- Closes the underside of a cargo drone's keel, 382 mm wide and 315 mm deep, and ties its walls together.
- Datum: keel centre, x forward, y left.
- Side walls: inner faces at y ±191, with a 1 mm inside bend into feet that reach in to y ±168. Rivets of 4 mm at y ±178, x ±130, ±260, ±390, ±450, ±600 and ±715.
- Cross walls: 4 mm rivets at y ±100, x ±42, ±548 and ±746. The keel ends at x ±758.
- Battery trays lie on top and carry the packs' weight to the side walls. Each has an M6 screw from below at (±260, 0).
- The packs' 116 mm cooling plates, at x ±185 and ±335, y ±89, need outside air.
- Load: 200 N m of body twist with a corner motor out.
- Rain must drain; hands touch the edges. Weight matters.
- 100 a year.

The trays carry the batteries, so this sheet works mainly in shear. The twist gives 200 N m/(2 × 382 × 315 mm) = 0.83 N/mm along its edges. Over the widest rivet pitch, 260 mm, that is about 220 N a rivet. A flat 0.5 mm sheet of 5052-H32 is enough, cut by laser with no bends.

It measures 1,516 × 379 mm, which keeps it 0.5 mm clear of the side walls' inside bends. Eight windows of 110 × 144 mm open the cooling plates to the air and take out 0.16 kg. Strips of 40 and 34 mm remain between them, and the trays' screws pass where these cross. The windows' 30 mm corner radii avoid sharp notches.

Nine 6.6 mm holes drain the keel. The outer edge and the windows are broken by 0.2 mm on both faces, for the hands that reach in.

The part in CadQuery (millimetres):

```python
"""Keel floor."""

import cadquery as cq

PIN_Y = 30
PANEL = 1.0
FOIL = 0.5
EDGE_BREAK = 0.2
KEEL_HALF = 192
KEEL_END = 758
INSIDE = KEEL_HALF - PANEL
FLANGE = 22
BAY_X = 560
RIVET_HOLE = 4.1
FLOOR_RIVETS_X = (260, 450, 600, 715)
FLOOR_RIVET_Y = 178
FOOT_RIVET_Y = 100
PACK_L = 300
PACK_X = 260
PACK_Y = 89
PACK_FOOT_X = 75
BOTH = (1, -1)


def both(values):
    return [s * v for v in values for s in BOTH]


def four(x, y):
    return [(i * x, j * y) for i in BOTH for j in BOTH]


RIVET_IN = FLANGE / 2 + 1  # from a bulkhead's back to the rivets in its flanges
MIDDLE_RIVET_X, BAY_RIVET_X, END_RIVET_X = PIN_Y + RIVET_IN, BAY_X - RIVET_IN, KEEL_END - RIVET_IN
TRAY_RIVETS_X = [PACK_X + d for d in both([PACK_L / 2 - 20])]
POST_HOLES = [(x, 0) for x in both([PACK_X])]
FLOOR_HALF = INSIDE - PANEL - 0.5
FOOT_RIVETS = [(x, y) for x in both((MIDDLE_RIVET_X, BAY_RIVET_X, END_RIVET_X)) for y in both([FOOT_RIVET_Y])]


def make_keel_floor(edge=EDGE_BREAK):
    windows = (  # under the packs' cooling plates
        cq.Workplane("XY")
        .pushPoints([p for x in (PACK_X - PACK_FOOT_X, PACK_X + PACK_FOOT_X) for p in four(x, PACK_Y)])
        .rect(110, 144)
        .extrude(FOIL)
        .edges("|Z")
        .fillet(30)
    )
    floor = (
        cq.Workplane("XY")
        .box(2 * KEEL_END, 2 * FLOOR_HALF, FOIL, centered=(True, True, False))
        .edges("|Z")
        .fillet(3)
        .cut(windows)
    )
    if edge:  # a chamfer on both corners of the cut edges, except at round holes
        floor = floor.faces("|Z").edges().chamfer(edge)

    rivets = FOOT_RIVETS + [p for x in (*FLOOR_RIVETS_X, *TRAY_RIVETS_X) for p in four(x, FLOOR_RIVET_Y)]
    screws_and_drains = [  # the trays' screws, and drains
        *POST_HOLES,
        *four(FLOOR_RIVETS_X[1], FOOT_RIVET_Y),
        *four(FLOOR_RIVETS_X[-1], FOOT_RIVET_Y),
        (0, 0),
    ]
    holes = (
        cq.Workplane("XY")
        .pushPoints(rivets)
        .circle(RIVET_HOLE / 2)
        .extrude(FOIL)
        .pushPoints(screws_and_drains)
        .circle(3.3)
        .extrude(FOIL)
    )
    return floor.cut(holes)


result = make_keel_floor()
```
